We need a hub to join a bought wheel to a gearmotor's shaft. All distances run along the shaft from the gearbox's face.

The shaft is 6 mm in diameter and ends at 21 mm. From 7 mm on it has a flat, 2.5 mm from the axis. A fixed motor mount fills the first 5 mm, and the gearbox's 12 mm boss the first 6 mm. The wheel's inner side is at 14 mm. The wheel is 32 mm wide, with a 12 mm centre bore and three 3.4 mm through holes on a 23 mm circle, for M3 bolts put in from outside.

The drive can give 1.37 N m in either direction, and the wheel carries up to 93 N. It must run true, and wheel and hub together must come off the shaft with one hand tool. Eight a year.

Between mount and wheel there are 9 mm. A flange 7.5 mm thick uses most of that and runs 1.5 mm clear of the mount and 0.5 mm clear of the boss. It is 30 mm across, enough for three M3 threads on the 23 mm circle.

A spigot of 11.95 mm enters the wheel's 12 mm bore and centres it. The spigot is 10 mm long, and the shaft reaches 7 mm into it, so the bore holds 14.5 mm of shaft.

One M4 set screw through the flange's edge presses on the flat, midway between two wheel bolts. Its flat point is 2.5 mm across, so it bears at most 1.25 mm off the axis, and there 1.37 N m pushes on it with about 1100 N. The flange gives it some 12 mm of thread, which 6061-T6 holds well; a plastic thread would creep.

Flange, spigot and bore are round about one axis, so the hub is turned, then cross-drilled and tapped.

The part in build123d (millimetres):

```python
"""Hub. z runs along the shaft, away from the gearbox; z = 0 is the flange's face against the wheel, 14 mm from the gearbox's face."""

from math import cos, radians, sin
from build123d import *

CUT = Mode.SUBTRACT
LEAD_IN = 0.4
WHEEL_BOLTS, WHEEL_PCD = 3, 23
HUB_D = 30
HUB_T = 7.5
HUB_SPIGOT = 11.95
HUB_SPIGOT_L = 10
SET_SCREW = 4
SHAFT_D = 6


def at_x(x):
    """Sketch plane (y, z), facing +x."""
    return Plane.YZ.offset(x)


def at_z(z):
    return Plane.XY.offset(z)


def circles(points, d, mode=Mode.ADD):
    with Locations(*points):
        Circle(d / 2, mode=mode)


def ring_of(d, count, start=0):
    return [(d / 2 * cos(a), d / 2 * sin(a)) for a in (radians(start + k * 360 / count) for k in range(count))]


def holes(plane, points, d, depth):
    """Holes from the plane, along its normal if depth is positive."""
    with BuildSketch(plane) as sketch:
        circles(points, d)
    extrude(sketch.sketch, amount=depth, mode=CUT)


def turned(*profile, mode=Mode.ADD):
    """A profile of (radius, z) revolved about z."""
    with BuildSketch(Plane.XZ) as sketch:
        Polygon(*profile, align=None)
    revolve(sketch.sketch, Axis.Z, mode=mode)


WHEEL_HOLES = ring_of(WHEEL_PCD, WHEEL_BOLTS)

r, spigot, bore, c = HUB_D / 2, HUB_SPIGOT / 2, SHAFT_D / 2, LEAD_IN
with BuildPart() as part:
    turned((bore + c, -HUB_T), (r - c, -HUB_T), (r, c - HUB_T), (r, -c), (r - c, 0), (spigot, 0), (spigot, HUB_SPIGOT_L - c), (spigot - c, HUB_SPIGOT_L), (bore, HUB_SPIGOT_L), (bore, c - HUB_T))
    holes(at_z(0), WHEEL_HOLES, 3, -HUB_T)  # tapped M3
    holes(at_x(0), [(0, -HUB_T / 2)], SET_SCREW, -r)  # tapped M4, onto the shaft's flat

result = part.part
```
